People steer the cleaning robot by hand to and from the job, and push it when it is dead. Design the bar they hold.

Datum: floor, under the middle of the wheel axle; y rearward. The bar is carried only in the middle, by a horizontal 6 mm steel bracket, 156 mm wide, whose rear edge is at y = 213 and whose underside is at 983 mm. That edge can be cut to suit the bar. The body behind which you stand is rounded: at this height it ends at about y = 180 in the middle and y = 134 at 150 mm to the side. Leave 40 mm for fingers beside the bracket.

A thumb throttle with a saddle for a 28 mm tube sits underneath, 120 mm right of the middle, held by one 4.2 mm self-tapping screw. Overall width up to 550 mm. The worst push is 300 N, perhaps on one end only. 2,000 a year.

The throttle's saddle sets the tube at 28 mm, which also suits a hand. I use steel tube with a 2 mm wall, as it is welded to a steel bracket.

A shallow bow of 700 mm radius forms the middle and gives at least 40 mm for fingers from 100 mm out. Each end runs straight for 43 mm, then turns forward round a 55 mm radius through 123 degrees, so no open end points at the user. The bar is about 496 mm wide.

The worst case is 300 N at the outermost point, 156 mm from the bracket's edge. That is 47 N m, and with a section modulus of 992 mm³ the tube sees 47 MPa.

All bends lie in one plane, so the tube need not be turned between them. One 3.3 mm hole underneath takes the throttle's screw. Powder coating follows after the bracket is welded on.

The part in CadQuery (millimetres):

```python
"""Handle, drawn flat in the plane of its bends. The origin is the middle of the bow, on the tube's middle line; x points left and y rearward.
As fitted, it lies 227 behind the axle and 980 above the floor, and the plane rises 13 degrees toward the rear."""

import math
import cadquery as cq

HANDLE_D, HANDLE_WALL = 28, 2
HANDLE_BOW, HANDLE_CORNER, HANDLE_RUNS = (700, 24.5), (55, 123), (43, 17)  # radius and angle of each bend; straights beside the corner
THROTTLE_X = -120


def polar(start, length, angle):
    a = math.radians(angle)
    return start[0] + length * math.cos(a), start[1] + length * math.sin(a)


def mirrored(point):
    return -point[0], point[1]


def handle_path():
    """The tube's middle line, from the left tip to the right."""
    (bow_r, bow), (corner_r, corner), (run, tip) = HANDLE_BOW, HANDLE_CORNER, HANDLE_RUNS
    slope = -bow / 2
    bow_end = polar((0, -bow_r), bow_r, 90 + slope)
    bend_start = polar(bow_end, run, slope)
    center = polar(bend_start, corner_r, slope - 90)
    bend_middle = polar(center, corner_r, slope + 90 - corner / 2)
    bend_end = polar(center, corner_r, slope + 90 - corner)
    end = polar(bend_end, tip, slope - corner)
    line = (
        cq.Workplane("XY")
        .moveTo(*end)
        .lineTo(*bend_end)
        .threePointArc(bend_middle, bend_start)
        .lineTo(*bow_end)
        .threePointArc((0, 0), mirrored(bow_end))
        .lineTo(*mirrored(bend_start))
        .threePointArc(mirrored(bend_middle), mirrored(bend_end))
        .lineTo(*mirrored(end))
        .wire()
    )
    way = (bend_end[0] - end[0], bend_end[1] - end[1], 0)
    return line, (*end, 0), way


def throttle_seat():
    """Where the throttle sits, under the tube."""
    r = HANDLE_BOW[0]
    y = math.sqrt(r * r - THROTTLE_X ** 2)
    return THROTTLE_X, y - r, -HANDLE_D / 2


path, tip, way = handle_path()
tube = (
    cq.Workplane(cq.Plane(origin=tip, xDir=(0, 0, 1), normal=way))
    .circle(HANDLE_D / 2)
    .circle(HANDLE_D / 2 - HANDLE_WALL)
    .sweep(path)
)
throttle_hole = cq.Workplane("XY", origin=throttle_seat()).circle(3.3 / 2).extrude(4, both=True)

result = tube.cut(throttle_hole)
```
